Some owners haul their pool robot up by its cable. The pull has to end in a clamp before it reaches the electrical plug. One half of that clamp is part of a fixed anchor; design the loose half.

Datum: the cable's axis, with the parting face between the halves passing through it.

- Cable: 9 mm diameter, with a soft foamed jacket over two copper cores.
- Pull: 200 N along the cable.
- The anchor's half is 16 mm long along the cable, with a ribbed trough.
- It has pilots for two 4.2 x 13 mm screws, 10.5 mm to each side of the axis.
- Cheeks of the anchor stand 16.3 mm to each side and limit the width.
- The jacket must not be cut, however hard the screws are driven.
- The clamp stands in pool water.

At a friction coefficient of 0.4, holding 200 N between two smooth jaws takes 200 / (2 x 0.4) = 250 N of squeeze, or 125 N a screw. Ribs lower that need, because they key into the soft jacket.

The trough is 9 mm in diameter, like the cable. Four ribs at 4 mm pitch bite 0.6 mm into the jacket. They are blunt, 0.8 mm wide at the crest with sloping flanks, so they dent it and do not cut.

The clamp's flat face closes on the anchor's, so its shape sets the squeeze, not the person with the screwdriver. Once the faces meet, driving the screws harder adds no grip. Friction alone would need 200 / 0.4 = 500 N of pressure round the cable, or 6.4 N/mm2 on the 78 mm2 of the ribs' crests, which a soft foam is unlikely to give. The hold therefore rests on the ribs' keying and is not yet proven: a clamped length of the real cable must take 200 N, wet, before the mould is made.

It is 32 mm wide, which fits between the cheeks; they also keep it from turning. The plate is 3 mm thick and leaves 10 mm of each screw in the anchor. Over the cable it thickens to a half barrel with 2.4 mm of wall. Glass-filled polypropylene is stiff and unharmed by pool water, and the simple shape moulds without slides.

The model, in build123d:

```python
"""Cable clamp."""

from math import radians, tan
from build123d import *

WALL = 2.4
DRAFT = 0.7
UP = (0, 0, 1)
RIGHT = (1, 0, 0)
BACK = (0, 1, 0)
LARGE = (4.2, 13, 3.4, 4.6, 8.4)
THREAD, LENGTH, PILOT, CLEAR, BOSS = range(5)
CABLE_D = 9
JAW_H = 16
JAW_W = 32
JAW_T = 3
JAW_SCREW_Y = 10.5
JAW_RIBS = 4
JAW_BITE = 0.6


def slope(angle):
    return tan(radians(angle))


def span(x, y, z):
    """A box between the limits given along each axis."""
    (x0, x1), (y0, y1), (z0, z1) = sorted(x), sorted(y), sorted(z)
    return Solid.make_box(x1 - x0, y1 - y0, z1 - z0, Plane((x0, y0, z0)))


def peg(at, way, d, length, taper=DRAFT):
    """A round boss or hole that starts at diameter d and narrows by its draft."""
    base = Plane(at, z_dir=way)
    return Solid.make_cone(d / 2, d / 2 - length * slope(taper), length, base) if taper else Solid.make_cylinder(d / 2, length, base)


def raised(shape, plane, length, taper=DRAFT):
    """A sketch extruded from a plane, forward or back, narrowing by its draft."""
    with BuildPart() as solid:
        extrude(shape, length, dir=UP)
        if taper:
            walls = [f for f in solid.faces() if abs(f.normal_at().Z) < 0.5]
            draft(walls, Plane.XY if length > 0 else -Plane.XY, taper)
    return solid.part.moved(plane.location)


def oblong(at, size, radius=0, grow=0):
    with BuildSketch() as sketch:
        with Locations(at):
            RectangleRounded(size[0] + 2 * grow, size[1] + 2 * grow, radius + grow) if radius else Rectangle(size[0] + 2 * grow, size[1] + 2 * grow)
    return sketch.sketch


def turned(points):
    """A profile of (r, z) revolved about Z."""
    with BuildPart() as solid:
        with BuildSketch(Plane.XZ):
            Polygon(*points, align=None)
        revolve(axis=Axis.Z)
    return solid.part


def jaw(way):
    """Half of the cable's clamp, on one side of x = 0: a ribbed trough between two screws."""
    face = Plane((0, 0, 0), x_dir=BACK, z_dir=(way, 0, 0))
    r, pitch = CABLE_D / 2, JAW_H / JAW_RIBS
    ribs = [(r - bite, (k + 0.5) * pitch - JAW_H / 2 + z) for k in range(JAW_RIBS) for bite, z in ((0, -1), (JAW_BITE, -0.4), (JAW_BITE, 0.4), (0, 1))]
    with BuildPart() as half:
        Cylinder(r + WALL, JAW_H)
        add(span((-JAW_T, JAW_T), (-JAW_W / 2, JAW_W / 2), (-JAW_H / 2, JAW_H / 2)))
        add(raised(oblong((0, 0), (JAW_W, JAW_H), 1), face, JAW_H), mode=Mode.INTERSECT)
        add(turned([(0, -JAW_H), (r, -JAW_H), *ribs, (r, JAW_H), (0, JAW_H)]), mode=Mode.SUBTRACT)
    return half.part


with BuildPart() as clamp:
    add(jaw(1))
    add([peg((0, side * JAW_SCREW_Y, 0), RIGHT, LARGE[CLEAR], JAW_T, 0) for side in (-1, 1)], mode=Mode.SUBTRACT)

result = clamp.part
```
